An upright plate at the front of a sumo robot's deck holds the forward-looking sensor, an M18 x 1 barrel clamped by a 22.6 mm ring nut on each side, with its axis on the centre line 15 mm above the deck. The deck is 3 mm thick and offers four slots, 8.3 x 3.3 mm, centred 14 and 38 mm to either side of the centre line. An opponent may strike the plate rearward with 40 N, 24 mm above the deck and 32 mm off centre. The whole robot passes a 100 mm wide gauge, works indoors, and is built 600 times a year.

The plate needs a hole, a foot and enough height to back the ring nuts, all of which a laser cuts from 3 mm acrylic in one pass. The nuts reach 26.3 mm above the deck, so the plate is 30 mm high. It is 98 mm wide, inside the gauge. The sensor hole is 18.4 mm, which lets the thread pass freely while the nuts do the clamping.

Four tabs, 8 mm long and 3 mm deep, end flush with the deck's underside and are glued in. The tab nearest the blow takes about three quarters of it. Its section modulus is 8 x 3² / 6 = 12 mm³, so the stress is 0.76 x 40 x 24 / 12 = 61 MPa if the glued edge beside it gives no help. Acrylic breaks at about 70, so this needs a test.

The upper corners are clipped, and the crest has three groups of three teeth, rising and falling 3 mm about the 30 mm line.

CAD program (CadQuery, mm):

```python
"""Upright."""

import cadquery as cq

SHEET = 3
WIDTH = 98  # plates, sensors and leads all pass the 100 x 100 gauge of the mini sumo class
UPRIGHT_H = 30
UPRIGHT_CLIP = (4.5, 10.5)
TOOTH_PITCH, TOOTH_H, TEETH = 5.4, 6, 3
TOOTH_GROUP_X = 32.3
TOOTH_GROUPS = (-TOOTH_GROUP_X - TOOTH_PITCH / 4, 0, TOOTH_GROUP_X - TOOTH_PITCH / 4)  # middle tooth of each group
UPRIGHT_TABS, UPRIGHT_TAB_L = (-38, -14, 14, 38), 8
SENSOR_HOLE_D = 18.4
FRONT_SENSOR_H = 15


def row(count, pitch):
    """Places at a pitch, centred on zero."""
    return [(k - (count - 1) / 2) * pitch for k in range(count)]


crest = []
for middle in TOOTH_GROUPS:
    peaks = [middle + x for x in row(TEETH, TOOTH_PITCH)]
    crest.append((peaks[0] - TOOTH_PITCH / 4, UPRIGHT_H))
    for x in peaks:
        crest += [(x, UPRIGHT_H + TOOTH_H / 2), (x + TOOTH_PITCH / 2, UPRIGHT_H - TOOTH_H / 2)]
    crest.append((peaks[-1] + TOOTH_PITCH * 3 / 4, UPRIGHT_H))
flank = [(WIDTH / 2, 0), (WIDTH / 2, UPRIGHT_H - UPRIGHT_CLIP[1]), (WIDTH / 2 - UPRIGHT_CLIP[0], UPRIGHT_H)]
upright = (
    cq.Workplane("XY")
    .polyline([*flank, *reversed(crest), *[(-x, y) for x, y in reversed(flank)]])
    .close()
    .extrude(SHEET)
    .pushPoints([(x, -SHEET / 2) for x in UPRIGHT_TABS])
    .rect(UPRIGHT_TAB_L, SHEET)
    .extrude(SHEET)
    .pushPoints([(0, FRONT_SENSOR_H)])
    .circle(SENSOR_HOLE_D / 2)  # takes an M18 x 1 sensor barrel
    .cutThruAll()
)

result = upright
```
